This piece closes the rear of a box-shaped vacuum chamber, 419 × 349 mm inside, and carries its three pipe connections. It is welded to walls whose outline is 425 × 355 mm with 28 mm corners, and is backed by two upright channels 30 mm wide, centred 80 mm either side of the middle; seen from the front and measured from the centre, the pump connection has a 14 mm spigot at 150 mm left and 112 mm up, the gauge a 10 mm spigot at 150 mm left and 159 mm up, and the vent a 10 mm spigot at 150 mm right and 162 mm down. Air presses on it with 14.6 kN, the inside meets solvent vapour, it may reach 150 °C, and 1,000 are needed a year.

With the channels taking the load, the plate only spans between them. The widest free strip is 130 mm, and 3 mm plate bends there at 0.1 × 130² / (2 × 3²) = 94 MPa, against a yield of about 150 for stainless 304 at full heat. Without the channels the same plate would see over 500 MPa and fail.

I keep it flat, cut by laser to the same outline as the walls, so that one weld runs round the outside edge. A dished back would need a forming tool and would not lie against straight channels.

The spigot holes are 14.2 and 10.2 mm, which gives 0.1 mm all round: loose enough to drop in, close enough for a tight weld. All three lie outside the channels. The plate is polished with the welded chamber.

The part in CadQuery (millimetres):

```python
"""Chamber back."""

import cadquery as cq

ROOM_W = 419
ROOM_H = 349
ROOM_R = 25
WALL = 3
SHELL_W = ROOM_W + 2 * WALL
SHELL_H = ROOM_H + 2 * WALL
STUBS = {"pump": (-150, 112), "gauge": (-150, 159), "vent": (150, -162)}  # the vent blows under the lowest shelf
SMALL, LARGE = {"body": 12}, {"body": 16}  # body is across flats


def fitting(name):
    """The size of a tube, or of the fitting at its end."""
    return SMALL if name in ("gauge", "dial", "vent", "vent valve") else LARGE


def plate(w, h, t, r):
    return cq.Workplane("XY").rect(w, h).extrude(t).edges("|Z").fillet(r)


p = plate(SHELL_W, SHELL_H, WALL, ROOM_R + WALL)
for name, at in STUBS.items():
    spigot = fitting(name)["body"] - 2
    p = p.faces(">Z").workplane(origin=(0, 0, WALL)).pushPoints([at]).hole(spigot + 0.2)

result = p
```
